Between its wheels, a slope mower's round steel deck needs protection from posts and kerbs met at walking pace. The deck's skirt is upright, 362 mm in outside radius, for 66 mm above its lower edge. Four equal guards surround it, one to each quarter. Seen from the deck's axis, the wheels' steering axes lie 382 to 395 mm away in both directions, and nothing may come within 180 mm of them, since the tyres turn fully round. The guards are fastened 20 mm above the skirt's edge and must be replaceable with hand tools. Sun, wet grass and stones are normal. We make 1,200 guards a year, and can afford only simple tooling.

A hollow plastic body gives way and springs back where a steel rail would dent the deck. Rotational moulding makes it in one piece with a cheap mould, and HDPE suits the process and, with a UV stabiliser, the weather too; without one, the sun makes it brittle.

The inner face follows the 362 mm skirt and the outer one lies at 460 mm, which makes it 98 mm deep. Without its two walls, at most 91 mm of that can crush. It is 356 mm wide at the front, and its ends slant back and stop before the tyres' circles.

The body is 40 mm high with 3.5 mm walls. Its long edges are rounded to 6 mm, because the powder fills sharp corners badly.

Three M6 screws, 19° apart, hold the inner wall to the skirt. Each goes in through a 16 mm hole in the outer wall, so the heads sit deep inside, away from posts. All the holes are drilled after moulding. Without a drain, water that enters by the 16 mm holes would stand 8.5 mm deep inside. So a 10 mm hole goes through the floor 160 mm to each side of the middle, halfway between the inner and outer walls; towards the tips, the hollow narrows to less than the hole's width. The guard would also fit upside down, so it must be put on with these two holes downward. How hard a knock it survives must be tested.

The model, in CadQuery:

```python
"""Bumper. The origin is on the deck's axis, 20 mm above the skirt's lower edge; z points up, and the guard lies towards -Y."""

import cadquery as cq

CLEAR = {3: 3.4, 4: 4.5, 5: 5.5, 6: 6.6, 8: 9, 10: 11, 12: 13.5}
DECK_R = 362
BUMPER_R = 460
BUMPER_HALF = 178
BUMPER_H = 40
BUMPER_WALL = 3.5
BUMPER_SCREWS = (-19, 0, 19)
BUMPER_HOLE = 16  # the screw's way in
BUMPER_DRAIN = 10
BUMPER_DRAINS = [(-160, -378), (160, -378)]  # halfway between the inner and outer walls
BUMPER_TIP = (225, -301)  # it ends short of where a dropping tyre sweeps


def bore(d, z0, z1, angle):
    """A radial cutter from radius z0 to z1, turned by angle from -Y."""
    return (
        cq.Workplane("XZ", origin=(0, -z0, 0))
        .circle(d / 2)
        .extrude(z1 - z0)
        .rotate((0, 0, 0), (0, 0, 1), angle)
    )


def make_bumper_blank(inset=0):
    edge = [(BUMPER_HALF, -BUMPER_R - 10), (BUMPER_HALF, -346), BUMPER_TIP, (0, -1.5)]
    ring = cq.Workplane("XY").circle(BUMPER_R).circle(DECK_R).extrude(-1)
    plate = (
        cq.Workplane("XY")
        .polyline(edge + [(-x, y) for x, y in edge[-2::-1]])
        .close()
        .extrude(-1)
        .edges("|Z")
        .filter(lambda e: abs(e.Center().y + 346) < 1)
        .fillet(25)
        .intersect(ring)
    )
    plate = plate.edges("|Z").filter(lambda e: e.Center().y < -400).fillet(20)
    plate = plate.edges("|Z").filter(lambda e: e.Center().y > -310).fillet(6.2)

    profile = plate.faces(">Z").wires().toPending()
    if inset:
        profile = profile.offset2D(-inset)
    height = BUMPER_H - 2 * inset
    return (
        profile.extrude(height, combine=False)
        .translate((0, 0, -height / 2))
        .faces("|Z")
        .edges()
        .fillet(6 - inset)
    )


bumper = make_bumper_blank().cut(make_bumper_blank(BUMPER_WALL))
for a in BUMPER_SCREWS:
    bumper = bumper.cut(bore(BUMPER_HOLE, BUMPER_R - 10, BUMPER_R + 1, a))
    bumper = bumper.cut(bore(CLEAR[6], DECK_R - 1, DECK_R + 10, a))
for x, y in BUMPER_DRAINS:  # through the floor only; this side goes down
    bumper = bumper.cut(
        cq.Workplane("XY", origin=(x, y, -BUMPER_H / 2 - 1))
        .circle(BUMPER_DRAIN / 2)
        .extrude(BUMPER_WALL + 2)
    )

result = bumper
```
